- Holds a cordless tool battery upright on the outside of a robot's rear wall. Five a year.
- Datum: centre of the lead hole in the wall; up is plus, mm.
- Wall: M3 threads at (±14, 0) and (±14, -38), 9 deep; a rubber lead seal in a 12 mm hole, which must not creep out.
- The pack slides down onto a T-rail. Its slot is 40.6 wide at the neck and 50.6 at the head, for a neck 3 deep and a head 4 thick.
- Its sprung catch, 12 wide, hooks in 1.8 deep, 21 above the datum.
- A bought terminal block, 39 x 12 and 7 deep, sits centred on the datum under the upper two screws. Its top stops the pack on the way down and bears its weight.
- Pack 1.9 kg, its centre about 50 from the rail; bumps of 5 g.
- Rain, -10 to 45 °C.

A T-rail with a catch pocket and lead hole is awkward to mill, and five a year don't earn a mould. Powder-printed PA12 makes it in one piece, tough enough for a part the pack knocks against.

A base plate of 70 x 84 x 5 mm spreads the load on the wall. The rail is 40 long, with a 40 mm neck and a 50 mm head. Its upper end narrows by 2 mm a side over 5, so the pack finds it blind.

A 5 g bump is about 93 N at 50 mm. Over the rail's length that lifts one end with some 170 N, or 85 a lip. On 15 mm of a 4 mm lip with a 2.5 mm lever, this is about 5 MPa.

The lower screws sink 4 mm into the rail, clear of the pack. The lead hole is 11 mm, smaller than the wall's, so the shoe keeps the seal in.

The model, in FreeCAD:

```python
"""Battery shoe. Lies on the face that meets the rear wall; Y is the height above the floor, and the brief's datum is at (0, 142)."""

import FreeCAD as App
import Part
from FreeCAD import Vector

CLEAR = {2: 2.4, 3: 3.4, 4: 4.5, 5: 5.5, 6: 6.6, 8: 9}
SHOE_W, SHOE_Z, SHOE_T, RAIL_Z, RAIL_NECK, RAIL_HEAD = 70, (88, 172), 5, (96, 136), (40, 3), (50, 4)
RAIL_LEAD_IN, RAIL_EDGE = (2, 5), 1
CATCH_Z = 163
CATCH_W = 12
CATCH_BITE = 1.8
SHOE_SCREW_SINK, SHOE_SCREWS, TERMINAL_SCREWS, FEED_AT, FEED_D = 4, [(-14, 104), (14, 104)], [(-14, 142), (14, 142)], (0, 142), 12


def holes(points, d, depth, z=0):
    return [Part.makeCylinder(d / 2, depth, Vector(x, y, z)) for x, y in points]


def rounded_box(centre, size, corner, z, height):
    (x, y), (width, length) = centre, size
    box = Part.makeBox(width, length, height, Vector(x - width / 2, y - length / 2, z))
    upright = [e for e in box.Edges if abs(e.tangentAt(e.FirstParameter).z) > 0.99]
    return box.makeFillet(corner, upright)


def rail_bar(width, z, thickness):
    """The rail's neck or its head, with the lead-in at its upper end."""
    half, (low, high), (wide, long) = width / 2, RAIL_Z, RAIL_LEAD_IN
    points = [(-half, low), (half, low), (half, high - long), (half - wide, high), (wide - half, high), (-half, high - long), (-half, low)]
    outline = Part.makePolygon([Vector(x, y, z) for x, y in points])
    return Part.Face(outline).extrude(Vector(0, 0, thickness))


top = SHOE_T + RAIL_NECK[1] + RAIL_HEAD[1]
shoe = rounded_box((0, sum(SHOE_Z) / 2), (SHOE_W, SHOE_Z[1] - SHOE_Z[0]), 5, 0, SHOE_T)

head = rail_bar(RAIL_HEAD[0], SHOE_T + RAIL_NECK[1], RAIL_HEAD[1])
end_edges = [
    e for e in head.Edges
    if abs(e.CenterOfMass.y - RAIL_Z[1]) < 0.001 and abs(e.tangentAt(e.FirstParameter).x) > 0.99
]
head = head.makeChamfer(RAIL_EDGE, end_edges)
neck = rail_bar(RAIL_NECK[0], SHOE_T, top - SHOE_T)
shoe = shoe.fuse(neck).fuse(head).removeSplitter()

cutters = holes(SHOE_SCREWS + TERMINAL_SCREWS, CLEAR[3], top)
cutters += holes(SHOE_SCREWS, 6.2, SHOE_SCREW_SINK, top - SHOE_SCREW_SINK)
cutters += holes([FEED_AT], FEED_D - 1, SHOE_T)
cutters.append(rounded_box((0, CATCH_Z), (CATCH_W + 2, 6), 0.5, SHOE_T - CATCH_BITE, CATCH_BITE))
for cutter in cutters:
    shoe = shoe.cut(cutter)

result = shoe.removeSplitter()
Part.show(result)
```
